Two of these wheels push and steer a 7.5 kg robotic mower over wet lawn, each with 2.5 N m and 4.5 N m at peak, on an axle 103 mm above the ground. Measured outward from the wheel's inner face, a 10 mm shaft carries a 4 mm cross pin, 28 mm long, at 4 mm, and ends at 30 mm with an M5 thread; the owner must be able to pull the wheel off. A round cap enters from outside, its skirt 175.8 mm across and reaching in to 23 mm, with its face at 46 mm. Four hooks on the skirt, 90° apart and 11 mm wide, have barbs reaching 177.8 mm across at 26 to 27 mm, and must be releasable from the inner side. The cap's gate leaves a vestige on the skirt's inner end, 86.6 mm from the axis and 22.5° clockwise from a hook, seen from outside. We need 60,000 a year.

Grip, torque and easy removal settle this wheel. It is injection moulded in PP, which takes knocks and wet. The mould parts at mid-width, so each of the two rows of 24 lugs draws its own way. The rows are staggered by half a pitch. Lugs stand 11 mm high and, at mid-width, taper from 3.7 to 2.2 mm.

The cross pin drives the wheel through a slot open to the inner face, so the wheel slides straight off. The slot crosses the 18 mm hub and a second ring near the pin's ends. At 4.5 N m the pin presses on both with about 10 MPa, averaged over its width; on the hub alone it would be about 22 MPa, too close to what PP bears.

A 3.5 mm web with eight ribs joins hub and rim. Four pockets in the rim, 12.8 mm wide, catch the cap's hooks. They run through to the inner side, where a screwdriver can push the hooks free.

The part in CadQuery (millimetres):

```python
"""Drive wheel."""

import math
import cadquery as cq

SHUT_OFF = 4  # degrees of lean where the halves of a mould shut on each other
AXLE_Z = 103
WHEEL_W = 46
TREAD_R, RIM_BORE_R, LUGS, LUG_ROOT, LUG_TIP = 92, 88.2, 24, 4, 2.2
WEB, WHEEL_HUB_D, WHEEL_HUB_L, WHEEL_RIBS = 3.5, 18, 30, 8
WHEEL_SEAT_D = 10
PIN_D = 4
PIN_L = 28
PIN_Z = 4
PIN_TURN = 22.5
HOOKS = 4
HOOK_START = 22.5
HOOK_TURN = 7
HOOK_Z = 27
GATE_POCKET = (5, 7, 0.8)


def slope(degrees):
    return math.tan(math.radians(degrees))


def whole(half):
    """Corners of the left half, followed by their mirror images."""
    return [*half, *((-x, z) for x, z in reversed(half))]


def ring_of(corners):
    """A half section of (r, z), revolved about z."""
    return cq.Workplane("XZ").polyline(corners).close().revolve(360, (0, 0, 0), (0, 1, 0))


def plan(width, length, radius, x, z, grow=0.0):
    """A level oblong with round corners, grown outward."""
    oblong = cq.Sketch().rect(width + 2 * grow, length + 2 * grow).vertices().fillet(radius + grow)
    return oblong.moved(cq.Location((x, 0, z)))


def around(solid, count, start=0.0):
    """Copies of a solid, evenly turned about z."""
    return cq.Workplane("XY").polarArray(0, start, 360, count).eachpoint(lambda loc: solid.moved(loc))


def rib(r0, r1, root, tip0, tip1, thick=1.6, draft=0.7):
    """A drafted rib along x from r0 to r1, which stands on the level root."""
    ends = []
    for r, way, tip in ((r0, 1, tip0), (r1, -1, tip1)):
        corners = [
            (r + way * slope(draft) * abs(z - root), s * (thick / 2 + slope(draft) * abs(tip - z)), z)
            for s, z in ((1, root), (1, tip), (-1, tip), (-1, root))
        ]
        ends.append(cq.Wire.makePolygon(corners, close=True))
    return cq.Solid.makeLoft(ends, True)


def lug(middle, edge):
    """One tread lug, from the wheel's middle plane to its edge."""
    def end(z, tip, thinner):
        root, top = LUG_ROOT / 2 - thinner, LUG_TIP / 2 - thinner
        corners = [(TREAD_R - 2, -root, z), (tip, -top, z), (tip, top, z), (TREAD_R - 2, root, z)]
        return cq.Wire.makePolygon(corners, close=True)
    shoulder = edge + math.copysign(4, middle - edge)
    return cq.Solid.makeLoft([end(middle, AXLE_Z, 0), end(shoulder, AXLE_Z - 0.4, 0.25), end(edge, AXLE_Z - 5, 0.3)], True)


def hook_pockets():
    """Pockets in the rim for the hub cap's hooks; they are open to the wheel's inner side, where a screwdriver frees the hooks."""
    r, half = RIM_BORE_R, RIM_BORE_R * slope(HOOK_TURN) / 2 + 1
    web = WHEEL_W / 2 - 1  # over the web, their open side and their flanks lean for the shut-off
    lean = slope(SHUT_OFF) * (HOOK_Z - web)
    width, length, x = 5.4 + 1.2 * lean, 2 * (half + lean), r - 1.5 - 0.4 * lean
    pocket = cq.Workplane("XY").placeSketch(
        plan(5.4, 2 * half, 0.8, r - 1.5, HOOK_Z),
        plan(width, length, 0.8, x, web),
        plan(width, length, 0.8, x, -1, slope(0.6) * (web + 1)),
    ).loft(ruled=True)
    return around(pocket.val(), HOOKS, HOOK_START)


def gate_pockets():
    """Shallow pockets in the web; whichever way the hub cap is snapped in, one of them clears the vestige of its gate."""
    (width, length, deep), web = GATE_POCKET, WHEEL_W / 2
    x = RIM_BORE_R - 0.4 - width / 2
    pocket = cq.Workplane("XY").placeSketch(
        plan(width, length, 1.5, x, web),
        plan(width, length, 1.5, x, web - deep, -slope(5) * deep),
    ).loft(ruled=True)
    return around(pocket.val(), HOOKS)


mid, bore, hub, r = WHEEL_W / 2, WHEEL_SEAT_D / 2 + 0.05, WHEEL_HUB_D / 2, RIM_BORE_R
wheel = ring_of([
    (bore + 0.5, 0), (hub - 0.3, 0), (hub, mid - WEB), (r - 0.2, mid - WEB), (r + 0.2, 0),
    (TREAD_R - 0.6, 0), (TREAD_R - 0.2, mid - 1), (TREAD_R + 2.5, mid - 0.8), (TREAD_R + 2.6, mid),
    (TREAD_R + 2.5, mid + 0.8), (TREAD_R - 0.2, mid + 1), (TREAD_R - 0.6, WHEEL_W),
    (r + 0.2, WHEEL_W), (r - 0.1, mid), (hub, mid), (hub - 0.2, WHEEL_HUB_L), (bore, WHEEL_HUB_L), (bore, 0.7),
])
wheel = (
    wheel
    .union(around(lug(mid, WHEEL_W), LUGS))
    .union(around(lug(mid, 0), LUGS, 180 / LUGS))
    .union(around(rib(hub - 1.5, r + 1, mid - WEB + 1, 2, 8, 1.8), WHEEL_RIBS))
)

ring = PIN_L / 2  # the wheel slides over the shaft's cross pin, which drives the hub, and a ring round it, in an open slot
wheel = wheel.union(ring_of([(ring - 2.5, mid - 2), (ring + 0.7, mid - 2), (ring + 0.4, 0), (ring - 2.2, 0)]))
r, seat = PIN_D / 2, PIN_Z + PIN_D / 2
slot = (
    cq.Workplane("YZ")
    .polyline(whole([(r + 0.6, 0), (r + 0.08, 1), (r + 0.02, seat)]))
    .close()
    .extrude(ring + 1, both=True)
    .rotate((0, 0, 0), (0, 0, 1), PIN_TURN)
)
wheel = wheel.cut(slot).cut(hook_pockets()).cut(gate_pockets())

result = wheel
```
